- Fifty a year, for the parking brake on the elbow of a hand-guided lifting arm.
- The part joins a spring-loaded piston to a friction pad and takes the braking force sideways.
- Heights are from the brake disc's track.
- Pad: 45 mm across, 8 thick, held by an M5 screw from its face.
- Piston: its nose has an M10 thread 16 deep, and stands at 30.5 mm with the brake set. It lifts by 3 mm.
- Guide: a fixed 48 mm bore from 12.5 to 40.5 mm.
- Load: 1,200 N downward; at a friction of 0.5, 600 N along the disc, either way.
- Dusty and damp.

A piston rod is a poor beam, so the shoe should hand the 600 N to the guide bore. That calls for a plain plug close to the bore's size. At 47.85 mm it has 0.15 of play, enough to slide when dusty.

Its length follows from the heights: 30.5 less the 8 mm pad leaves 22.5. With the brake set, 18 mm of that lies inside the guide. Spread over the projected area, 600 N gives only 0.7 MPa. But it acts at the disc, 21.5 mm below the middle of those 18 mm, so it also tips the shoe with 12.9 N m. If the bore alone has to hold that, the pressure at the ends of the contact rises to 5.7 MPa. That is still little for steel, so mild steel will do.

Everything is round about one axis, so the shoe is turned from bar. An M10 stud, 12 long with its undercut, is turned on the top and screws into the piston. The undercut lets the shoulder seat flat on the nose. The lower face has an M5 thread 12 deep for the pad. Zinc plating keeps rust from jamming it.

CAD program (FreeCAD, mm):

```python
"""Elbow brake shoe. z = 0 is its lower face, 8 mm above the disc's track with the brake set; the stud points up."""

import FreeCAD as App
import Part
from FreeCAD import Vector


def steps(start, *runs):
    """A turned face as (diameter, from, to), from its start and a (diameter, end) for each run."""
    ends = [start, *(end for _, end in runs)]
    return [(d, ends[k], end) for k, (d, end) in enumerate(runs)]


PITCH = {3: 0.5, 4: 0.7, 5: 0.8, 6: 1, 8: 1.25, 10: 1.5, 12: 1.75, 16: 2}
EDGE = 0.5  # lead-in on turned edges
DISC_T = 8
SQUAT_NOSE = 8
PAD_T = 8
PAD_GAP = 3
SHOE_HOLE = 48
SHOE_STUD = 12
SHOE_D = SHOE_HOLE - 0.15
ANGLE = (90, 75, 8)
ANGLE_Z = -27
SEAT_Z = ANGLE[2] - 0.5
HEAD_TOP = 286
ARM_Z = 355
Z = Vector(0, 0, 1)


def drill(shape, d, depth, point, way):
    return shape.cut(Part.makeCylinder(d / 2, depth, point, way))


def tap(shape, d, depth, point, way):
    """A blind thread, drilled three pitches deeper."""
    shape = drill(shape, d, depth, point, way)
    return drill(shape, round(d - PITCH[d] + 0.01, 1), depth + 3 * PITCH[d], point, way)


def flank(runs, side=1, edge=EDGE):
    """(radius, z) along a turned face, outside (1) or inside (-1), with its proud corners chamfered."""
    points = []
    for k, (d, z0, z1) in enumerate(runs):
        r = d / 2
        low, high = (edge if not 0 <= j < len(runs) else max(0, min(edge, round(side * (d - runs[j][0]) / 4, 1))) for j in (k - 1, k + 1))
        points += [(r - side * low, z0), (r, z0 + low)] if low else [(r, z0)]
        points += [(r, z1 - high), (r - side * high, z1)] if high else [(r, z1)]
    return points


def half_section(points):
    corners = [Vector(r, 0, z) for r, z in points]
    return Part.Face(Part.makePolygon(corners + corners[:1]))


def turned(outside, inside=None, edge=EDGE):
    bore = flank(inside, -1, edge) if inside else [(0, outside[0][1]), (0, outside[-1][2])]
    return half_section(flank(outside, 1, edge) + bore[::-1])


ELBOW_SHOE_L = ARM_Z + ANGLE_Z + SEAT_Z - SQUAT_NOSE - (HEAD_TOP + DISC_T + PAD_GAP + PAD_T)
SHOE_THREAD = 12


def shoe_steps(length):
    return steps(0, (SHOE_D, length), (7.5, length + 3.15), (10, length + SHOE_STUD))


length = ELBOW_SHOE_L

p = turned(shoe_steps(length)).revolve(Vector(0, 0, 0), Z, 360)
p = tap(p, 5, SHOE_THREAD, Vector(0, 0, 0), Z)

result = p
Part.show(result)
```
